The lifting screw of a warehouse vehicle turns in one crossed roller bearing, which also takes the tilt of the rack. This part holds the bearing's outer ring down in its housing.

Origin: the bearing's axis, at the top face of its outer ring.
- Outer ring: 180 mm outside, 165 mm inside. The rotating shoulder inside it is 157 mm across.
- Housing rim: from 180 to 210 mm diameter, 0.2 mm below the ring's face, with twelve M5 threads on a radius of 97.5 mm, every 30° from 15°.
- A gear of 205 mm diameter turns above, its underside at z = 7.
- A pinion, 55 mm over its teeth, stands at x = 0, y = 125 and reaches down to z = 4; its end washer reaches z = 0.
- Tilting moment: 1.35 kN·m, in any direction.
- It must come off for a bearing change. 200 a year.

The gear leaves 7 mm of height, so this is a flat ring with nothing standing proud. I laser-cut it from 4.76 mm S235 and zinc it, which leaves 2.2 mm under the gear.

The outside matches the housing at 210 mm. The bore is 173 mm, so it covers 3.5 mm of the bearing's outer ring and stays 8 mm clear of the rotating shoulder. Since the bearing stands 0.2 mm proud, the screws squeeze it before the ring can touch the housing.

The most loaded of twelve screws sees 2 x 1,350 / (12 x 0.0975) = 2.3 kN from the tilt, and an M5 still takes it if prying doubles that. Their heads are countersunk 2.85 mm, which leaves 1.9 mm of plate beneath.

The pinion would cut into a full circle. A scallop of 30.5 mm radius about its axis clears the teeth by 3 mm and still leaves 8 mm of ring at the narrowest place.

CAD program (build123d, mm):

```python
"""Outer clamp ring."""

import math
from build123d import *

CLEAR = {3: 3.4, 4: 4.5, 5: 5.5, 6: 6.6, 8: 9.0}  # ISO 273 medium
SINK = 2.24  # head of an ISO 10642 screw, in diameters
MODULE = 2.5
PINION_Z = 20
GEAR_Z = 80
BEARING_OD = 180
SHOULDER = 3.5
LIFT_BASE_R = 105
LIFT_BOLT_R = 97.5
CLAMP_RING_T = 4.76
CLAMP_SCREWS = 12
LIFT_AT = (0, MODULE * (PINION_Z + GEAR_Z) / 2)
UP = (0, 0, 1)
STANDING, HANGING = (Align.CENTER, Align.CENTER, Align.MIN), (Align.CENTER, Align.CENTER, Align.MAX)


def polar(r, angle, centre=(0, 0)):
    return (centre[0] + r * math.cos(math.radians(angle)), centre[1] + r * math.sin(math.radians(angle)))


def circle_of(r, count, start=0, centre=(0, 0)):
    return [polar(r, start + 360 * k / count, centre) for k in range(count)]


def facing(point, way):
    return Location(Plane(point, z_dir=way))


def on(z, points, way=UP):
    return [facing((x, y, z), way) for x, y in points]


def drilled(places, d, deep):
    with Locations(*places):
        Cylinder(d / 2, deep, align=HANGING, mode=Mode.SUBTRACT)


def sunk(places, m, through):
    """Clearance hole with the seat of an ISO 10642 head."""
    drilled(places, CLEAR[m], through)
    with Locations(*places):
        Cone(CLEAR[m] / 2, SINK * m / 2, (SINK * m - CLEAR[m]) / 2, align=HANGING, mode=Mode.SUBTRACT)


OUTER_CLAMP_SCREWS = circle_of(LIFT_BOLT_R, CLAMP_SCREWS, 15)

with BuildPart() as ring:
    Cylinder(LIFT_BASE_R, CLAMP_RING_T, align=STANDING)
    Hole(BEARING_OD / 2 - SHOULDER)
    drilled(on(CLAMP_RING_T, [LIFT_AT]), MODULE * (PINION_Z + 2) + 6, CLAMP_RING_T)  # clears the pinion
    sunk(on(CLAMP_RING_T, OUTER_CLAMP_SCREWS), 5, CLAMP_RING_T)

result = ring.part
```
